Three motor leads, each 2.1 mm thick, leave an aluminium frame through a slot whose edges would cut them as the motor vibrates. The slot is 15 mm across the shaft and 12 mm along it, with 4.5 mm corner radii, in a wall 8 to 8.5 mm thick that has a flat outer face; an earth terminal 8 mm wide lies on that face, its round end centred 12 mm across and 5 mm along from the slot's centre and its tail running further along, 30° back toward the middle. Round the half of the slot away from the terminal lies a rubber sealing gasket, 2 mm thick and squeezed to 1.5 mm; before it is squeezed, its inner edge is 8.5 mm to either side of the slot's centre and 7 mm beyond it. The part is pushed in from outside by hand, must stay put while the leads are pulled through, and works at up to 95 °C in a closed, dry space, in 12,000 motors a year.

Soft rubber protects the leads and holds itself in the slot, so nothing else is needed to fix it. I mould it in NBR, which bears 95 °C.

The sleeve is 15.4 x 12.4 mm under its lip, 0.2 mm a side more than the slot, and that squeeze is the grip. It narrows by 1° toward its tip, which helps it into the slot and out of the mould. At 9 mm long, it covers the inner edge of the wall as well as the outer one.

The wall is about 1.1 mm thick. It leaves a passage of about 12.8 x 9.8 mm, ample for three leads side by side. A lip 1 mm thick stops the part from being pushed through. It reaches only 0.8 mm past the slot, because the earth terminal and the gasket are then each about 0.2 mm away. The gasket may spread against the lip when it is squeezed, which does no harm between two soft parts, but a wider lip would get under it and spoil the seal. The mould parts under the lip.

The part in CadQuery (millimetres):

```python
"""Lead grommet. Keeps the phase leads off the edges of the slot."""

import cadquery as cq

CORE_DRAFT = 3
LEAD_SLOT = (15, 12)
LEAD_SLOT_R = 4.5
GROMMET = dict(wall=1, length=9, lip=0.8, grip=0.2)


def drafted(sketch, z, to, angle):
    """A prism from z to another level, leaning in all round."""
    return cq.Workplane("XY", origin=(0, 0, z)).placeSketch(sketch).extrude(to - z, taper=angle)


def slot_outline(grown):
    return (
        cq.Sketch()
        .rect(LEAD_SLOT[0] + 2 * grown, LEAD_SLOT[1] + 2 * grown)
        .vertices()
        .fillet(LEAD_SLOT_R + grown)
        .reset()
    )


def grommet_passage():
    return drafted(slot_outline(0.1 - GROMMET["wall"]), GROMMET["wall"], -GROMMET["length"], 1)


result = (
    drafted(slot_outline(GROMMET["grip"]), 0, -GROMMET["length"], 1)
    .union(drafted(slot_outline(GROMMET["lip"]), 0, GROMMET["wall"], CORE_DRAFT))
    .cut(grommet_passage())
)
```
